A plug joins a robot's body to its chassis, inside a short collar glued to the chassis deck. Road splash must not reach the plug. The collar is 48 outside and 26 inside. Its top face is the datum, and the body's flat underside lies 5 above it.

The body stands on rubber mounts and shifts by a millimetre or so on rough ground. A hexagonal socket, 22 across its corners, hangs from the body on the collar's axis and must stay free. When the body is lifted off for service, your part stays behind on the collar and has to seal again afterwards. Build 150 a year.

The gap is 5 and moves by about 1, so the seal must be soft and start well over size. A foam ring 7 thick is squeezed by 2, or three tenths, when the body is down. If the body rises by 1, half of that squeeze is left and the joint stays shut.

The ring copies the collar, 48 outside and 26 inside, so its whole 11 mm width is backed and can be glued. The bore passes the 22 mm socket with 2 to spare all round.

It is laser cut from flat foam sheet and needs no tool. The body only presses on it, so it comes free when the body is lifted.

The part in CadQuery (millimetres):

```python
"""Collar seal."""

import cadquery as cq

TRUNK_HOLE = 26
TRUNK_COLLAR_D = 48
COLLAR_SEAL_T = 7


def make_collar_seal():
    return make_ring(TRUNK_HOLE, TRUNK_COLLAR_D, COLLAR_SEAL_T)  # the body's underside squeezes it by three tenths


def make_ring(bore, outside, length):
    """A plain ring that stands on z = 0, here the collar's top face."""
    return cq.Workplane("XY").circle(outside / 2).circle(bore / 2).extrude(length)


result = make_collar_seal()
```
